Students examining a robotic arm hold and push this rigid right hand, which should look like a relaxed woman's hand, palm up, 150 to 190 mm long, and bear 85 N on the palm about 54 mm beyond the wrist. It fits over an aluminium tongue that reaches 22 mm beyond the wrist plane, 32 mm wide and 8 mm thick about the forearm's axis, with two M3 threads through it at 13 mm, 11.5 mm to each side; the forearm's cover ends 0.4 mm before the wrist plane as an oval 60 x 43 mm. It should weigh little, because the elbow's motor carries it, and two are needed a year.

Free curves, a hollow inside and two pieces a year point to powder printing in PA12, which needs neither tool nor supports.

The hand is 168 mm long. Palm, thumb and four slightly bent fingers blend into one body, with creases at the joints. The palm is hollow with walls of about 3 mm or more, while the fingers stay solid. The hollow opens into the socket, so loose powder can be shaken out at the wrist.

The push bends the wrist with 85 x 0.054 = 4.6 N m. A socket round the whole tongue, with 0.3 mm of play at its sides and back, takes this. Two M3 screws from the palm side pull the hand onto the tongue's upper face, where the socket has no play. Their heads sit in deep pockets on 5 mm of nylon.

The model, in CadQuery:

```python
"""Hand.

The origin lies on the forearm's axis, 236 mm behind the wrist plane. u (X) runs from the fingers toward the elbow,
y toward the thumb, and w (Z) up out of the palm.
"""

from math import cos, exp, radians, sin
import cadquery as cq

WRIST = -236
CORE_RIB_FLAT = 16
TONGUE_T = 8
HAND_SCREW_U, HAND_SCREW_Y, HAND_SCREW_W = -249, 11.5, 9
PALM = [(WRIST, -12, -1, 18, 10, -1, 18, 19, -21), (-248, -14, -1, 17, 13, 0, 20, 19, -21), (-262, -18, -2, 16, 18, 0, 22, 16, -22),
        (-278, -22, -4, 15, 23, -2, 22.5, 8, -25), (-294, -26, -7, 13, 26, -4, 20.5, -2, -28), (-301, -27, -9, 12, 25, -8, 18, -6, -29), (-308, -28, -11, 11, 21, -16, 13, -9, -30),
        (-318, -26, -17, 9.5, 17, -19, 11.5, -8.5, -31), (-327, -20, -20, 8.5, 15, -21, 10, -10.5, -31), (-336, -14, -23, 5, 15, -23, 5.5, -17, -29)]
PALM_ROOM = [(-262, -17, -3, 12, 17, -1, 17, 11, -18), (-278, -22, -5, 11, 21, -3, 17.5, 3, -21), (-294, -25, -8, 8, 22, -8, 14, -7, -24),
             (-308, -22, -16, 5, 18, -19, 6, -14, -26)]
CREASE_DEEP, CREASE_W = 0.6, 3
THUMB = [(-272, 25, 0, 15, 14), (-292, 34, 0, 14.5, 13.5), (-303, 39, 0.5, 13, 12), (-316, 45, -1, 12, 10.5), (-327, 49, -2, 12.5, 11), (-337, 54, -1, 10, 9)], 12, 3, (-322,)
INDEX = [(-312, 17, -20, 8, 8), (-334, 17, -22, 9, 8), (-346, 17, -25, 8.5, 8), (-357, 17, -26, 8, 7), (-377, 19, -23, 7.5, 7), (-389, 20, -21, 6.5, 6)], 9, 0, (-355, -376)
MIDDLE = [(-312, -1, -21, 8, 8), (-334, -1, -23, 9, 8), (-356, -1, -26, 8.5, 8), (-378, -2, -22, 7.5, 7), (-395, -2, -16, 7, 6)], 9, 0, (-357, -381)
RING_FINGER = [(-308, -16, -19, 8, 8), (-329, -18, -23, 8.5, 8), (-351, -20, -25, 8, 7.5), (-372, -22, -23, 7.5, 7), (-386, -23, -18, 6.5, 6)], 9, 0, (-353, -374)
LITTLE = ([(-290, -26, -8, 10, 10), (-306, -30, -10, 10, 10), (-318, -32, -13, 8.5, 8.5), (-337, -36, -15, 7.5, 7), (-353, -39, -12, 6.5, 6), (-359, -40, -11, 6, 5.5)],
          8, 6, (-321, -338))
CLEAR = {2: 2.4, 2.5: 2.9, 3: 3.4, 4: 4.5, 5: 5.5, 6: 6.6, 8: 9}
SIDES = (-1, 1)


def polar(r, angle):
    return r * cos(radians(angle)), r * sin(radians(angle))


def bolt_circle(d, count, start=0):
    return [polar(d / 2, start + 360 * k / count) for k in range(count)]


def block(x, y, z):
    """A box between pairs of coordinates."""
    return (
        cq.Workplane("XY")
        .box(abs(x[1] - x[0]), abs(y[1] - y[0]), abs(z[1] - z[0]))
        .translate((sum(x) / 2, sum(y) / 2, sum(z) / 2))
    )


def flowing(rows, count):
    """Rows at even steps along u, on curves that pass through the given ones without overshooting."""
    rates = [[(q - p) / (b[0] - a[0]) for p, q in zip(a, b)] for a, b in zip(rows, rows[1:])]
    slopes = [rates[0], *([2 * p * q / (p + q) if p * q > 0 else 0 for p, q in zip(a, b)] for a, b in zip(rates, rates[1:])), rates[-1]]
    result = []
    for i in range(count):
        u = rows[0][0] + (rows[-1][0] - rows[0][0]) * i / (count - 1)
        k = min(sum(u < row[0] for row in rows[1:]), len(rows) - 2)
        step = rows[k + 1][0] - rows[k][0]
        t = (u - rows[k][0]) / step
        result.append([(1 + 2 * t) * (1 - t) ** 2 * a + t * (1 - t) ** 2 * step * p + t * t * (3 - 2 * t) * b + t * t * (t - 1) * step * q
                       for a, b, p, q in zip(rows[k], rows[k + 1], slopes[k], slopes[k + 1])])
    return result


def loop(u, points):
    """A smooth closed outline across the arm at u, through (y, w) points."""
    edge = cq.Edge.makeSpline([cq.Vector(u, y, w) for y, w in points], periodic=True, parameters=list(range(len(points) + 1)))
    return cq.Wire.assembleEdges([edge])


def oval(u, y, w, a, b):
    return loop(u, [(y + dy * a, w + dw * b) for dy, dw in bolt_circle(2, 12, 270)])


def creased(row, joints):
    """A finger's row, drawn in on the palm's side where a joint is near."""
    u, y, w, a, b = row
    pinch = CREASE_DEEP / 2 * sum(exp(-((u - joint) / CREASE_W) ** 2) for joint in joints)
    return u, y, w - pinch, a - pinch, b - pinch


def finger(rows, tip, joints):
    rows = [creased(row, joints) for row in flowing(rows, round((rows[0][0] - rows[-1][0]) / CREASE_W))]
    (u0, y0, w0, *_), (u, y, w, a, b) = rows[-2:]
    for angle in (20, 38, 54, 68, 80):
        size, out = polar(1, angle)
        run = tip * out / (u0 - u)
        rows.append((u - tip * out, y + (y - y0) * run, w + (w - w0) * run, a * size, b * size))
    return cq.Solid.makeLoft([oval(*row) for row in rows])


def palm(rows, count):
    """Two round edges, with the hollow of the palm and the back of the hand between them."""
    outlines = []
    for u, y0, w0, r0, y1, w1, r1, hollow, back in flowing(rows, count):
        little = [(y0 + y, w0 + w) for y, w in (polar(r0, a) for a in (90, 135, 180, 225, 260))]
        thumb = [(y1 + y, w1 + w) for y, w in (polar(r1, a) for a in (280, 315, 0, 45, 90))]
        outlines.append(loop(u, [((y0 + y1) / 2, back), *thumb, ((y0 + y1) / 2, hollow), *little]))
    return cq.Solid.makeLoft(outlines)


def joined(body, digit, blend):
    """The body with a finger added, and the seam where they meet rounded."""
    old = cq.Compound.makeCompound(body.edges().vals() + digit.Edges())
    body = body.union(digit)
    if not blend:
        return body
    return (
        body.edges()
        .filter(lambda e: cq.Vertex.makeVertex(*e.positionAt(0.5).toTuple()).distance(old) > 0.01)
        .fillet(blend)
    )


play = 0.3
hand = cq.Workplane(obj=palm(PALM, 22))
for rows, tip, blend, joints in (THUMB, LITTLE, INDEX, RING_FINGER, MIDDLE):
    hand = joined(hand, finger(rows, tip, joints), blend)
hand = hand.cut(palm(PALM_ROOM, 8))
hand = hand.cut(block((PALM_ROOM[0][0] - 1, WRIST), (-CORE_RIB_FLAT - play, CORE_RIB_FLAT + play), (-TONGUE_T / 2 - play, TONGUE_T / 2)))  # socket
for way in SIDES:
    seat = cq.Workplane("XY", origin=(HAND_SCREW_U, way * HAND_SCREW_Y, HAND_SCREW_W))
    hand = hand.cut(seat.rect(6.5, 6.5).extrude(20).edges("|Z").fillet(1.5))
    hand = hand.cut(seat.circle(CLEAR[3] / 2).extrude(-HAND_SCREW_W))

result = hand
```
